A lathe tool post is held down by a stud whose lower end screws into a nut in the T-slot of the compound slide. We need that nut, 3,000 a year. Slots differ from lathe to lathe: up to 42 mm across, at least 13 mm deep, with cast iron lips that overlap the nut by about 5 mm on each side. Keep the pressure on them below 80 N/mm2. The buyer has a mill and will fit the piece to his own slot.

The stud's foot is M14 x 1.5. Its thread ends 11.5 mm above its lower end, at a slightly thicker shank that has to jam in the nut; the first 1.2 mm is chamfer. The stud must not stand out below. It pulls with up to 36 kN. Expect coolant and chips.

Since no one shape fits every slot, I supply a plain block for the buyer to mill to a T. It must cut easily on a small machine, so it is S235, left soft, milled from flat bar and blackened against rust.

The lips need 36,000 / (2 x 5 x 80) = 45 mm of length; I make it 60, which brings the pressure down to 60 N/mm2. The width of 47 leaves 5 mm to mill off for the widest slot.

The thickness is 12 mm, inside the shallowest slot. The M14 x 1.5 thread goes right through and has a 0.5 mm countersink at each end, so the stud jams 11.5 mm up and its end comes flush with the underside. About 10.3 mm of thread carries the load: 36,000 / (3.14 x 14 x 10.3 x 0.8) is 100 N/mm2 in shear, against roughly 135 at yield. The edges are broken by 0.5 mm.

CAD program (CadQuery, mm):

```python
"""T-nut blank."""

import cadquery as cq

edge = 0.5                # broken edges
stud_thread = 14
blank_l, blank_w, blank_h = 60, 47, 12  # the buyer mills it to the slot of his compound slide

result = (
    cq.Workplane("XY")
    .box(blank_l, blank_w, blank_h, centered=(True, True, False))
    .edges("|Z").chamfer(edge)
    .faces(">Z").workplane().hole(stud_thread)
    .faces("<Z or >Z").edges().chamfer(edge)
)
```
